Two of these drive the discs of a window cleaning robot, one each: 100,000 a year. Each turns a plastic wheel at 1/80 of the motor's speed, both ways, in grease and damp air.

Datum: middle of the mesh on the motor's axis, motor toward plus; mm.

- Wheel: 80 right-hand helical teeth of full thickness, normal module 0.8, pressure angle 20°, helix 7.66°; axes at 90°, 35.34 apart.
- Motor: face at +27, boss to +25; shaft 2.3 across, ending at +15. It floats 0.4 along the axis and must not take thrust.
- Ball bearing: 4 x 9 x 4, from -22 to -18, held in the housing.
- Room: radius 5 from -16.4 to the motor; radius 3.8 beyond, to -24.6.
- Load: 5,600 rpm at 28 mN m; peak 40 mN m with 62 N of thrust either way.

The ratio with an 80-tooth wheel asks for a single start. Its lead angle equals the wheel's helix, which gives a pitch diameter of 0.8 / sin 7.66° = 6 mm and an outside of 7.6 mm. The thread is 12 mm long. It is thinned by 0.12 mm for backlash, so the weaker plastic teeth keep their full thickness.

I turn it from free-cutting steel, with bore, thread and journal in one chucking so that they run true. Nickel plating protects it from damp.

The 2.285 mm bore is a press fit on the 2.3 mm shaft. It is 9 mm deep, and its floor stops the shaft at +15.

Thrust goes into the bearing's inner ring: one way through a 5.2 mm shoulder, the other through a clip in a 3.2 mm groove. The journal is turned to 3.996 mm and grows to 4.002 mm with its plating, a light press.

CAD program (build123d, mm):

```python
"""Worm. Single start, right-handed; pressed on the motor's shaft until that meets the bore's floor. Its bearing stands between a shoulder and a clip."""

from math import asin, cos, degrees, pi, radians, tan
from build123d import *

MODULE = 0.8
PRESSURE_ANGLE = 20
BACKLASH = 0.12
WORM_PITCH_D = 6
HELIX = degrees(asin(MODULE / WORM_PITCH_D))  # the worm's lead angle and the wheel's helix, both right-handed
WORM_LEAD = pi * MODULE / cos(radians(HELIX))
WORM_D, WORM_ROOT_D = WORM_PITCH_D + 2 * MODULE, WORM_PITCH_D - 2.5 * MODULE
WORM_THREAD_L, WORM_NECK_L, WORM_HUB_D, WORM_HUB_END, WORM_SHOULDER_D, WORM_END = 12, 4.5, 6, 24, 5.2, -24
WORM_BORE = 2.285
WORM_BEARING, WORM_BEARING_X = (4, 9, 4, 5.6), -22  # 684: bore, outside, width, inner ring
CLIP_GROOVE_D = 3.2
CLIP_GROOVE_W = 0.65
WORM_GRIP, WORM_NICKEL = 0.002, 0.003  # the worm's journal is turned under size by its plating, and is k5 once plated
DRIVE_SHAFT_L = 12
DRIVE_X = 27
WORM_BORE_L = WORM_HUB_END - DRIVE_X + DRIVE_SHAFT_L  # the shaft is pressed down to the bore's floor


def turned(profile):
    """The solid that a closed outline of (radius, z) sweeps about z; a third number rounds that corner."""
    with BuildPart() as solid:
        with BuildSketch(Plane.XZ) as section:
            Polygon(*(p[:2] for p in profile), align=None)
            for r, z, radius in (p for p in profile if len(p) == 3):
                fillet(section.vertices().sort_by_distance((r, z, 0))[0], radius)
        revolve(axis=Axis.Z)
    return solid.part


def worm_groove_half(radius):
    """Half the width of the worm's groove at that radius."""
    return (WORM_LEAD / 2 + BACKLASH) / 2 + (radius - WORM_PITCH_D / 2) * tan(radians(PRESSURE_ANGLE))


def worm_outline():
    """(radius, z) from the hub's end to the journal's; z = 0 is the middle of the mesh."""
    bore, _, width, _ = WORM_BEARING
    hub, half, shoulder, journal = WORM_HUB_D / 2, WORM_THREAD_L / 2, WORM_BEARING_X + width, (bore + WORM_GRIP) / 2 - WORM_NICKEL
    tip, neck, run_out = WORM_D / 2, WORM_ROOT_D / 2 - 0.05, half + WORM_NECK_L
    return [(hub - 0.3, WORM_HUB_END), (hub, WORM_HUB_END - 0.3), (hub, run_out), (neck, run_out), (neck, half), (tip, half - tip + neck),
            (tip, tip - neck - half), (neck, -half), (neck, -run_out), (WORM_SHOULDER_D / 2, -run_out), (WORM_SHOULDER_D / 2, shoulder), (journal, shoulder),
            (journal, WORM_END + 0.3), (journal - 0.3, WORM_END)]


root, over = WORM_ROOT_D / 2, WORM_D / 2 + 0.2
floor = WORM_HUB_END - WORM_BORE_L
bore = [(0, floor), (WORM_BORE / 2, floor), (WORM_BORE / 2, WORM_HUB_END - 0.3), (WORM_BORE / 2 + 0.3, WORM_HUB_END)]
with BuildSketch(Plane.XZ) as section:
    Polygon(*((r, side * worm_groove_half(r)) for r, side in ((root, -1), (over, -1), (over, 1), (root, 1))), align=None)
one_turn = Solid.sweep(section.sketch.face(), Wire(Edge.make_helix(WORM_LEAD, WORM_LEAD, root)), is_frenet=True)
with BuildPart() as worm:
    add(turned([*bore, *worm_outline(), (0, WORM_END)]))
    with BuildSketch(Plane.XY.offset(WORM_BEARING_X)):
        Circle(WORM_D / 2)
        Circle(CLIP_GROOVE_D / 2, mode=Mode.SUBTRACT)
    extrude(amount=-CLIP_GROOVE_W, mode=Mode.SUBTRACT)
    for k in range(-3, 3):
        add(one_turn.moved(Pos(0, 0, k * WORM_LEAD)), mode=Mode.SUBTRACT, clean=False)

result = worm.part
```
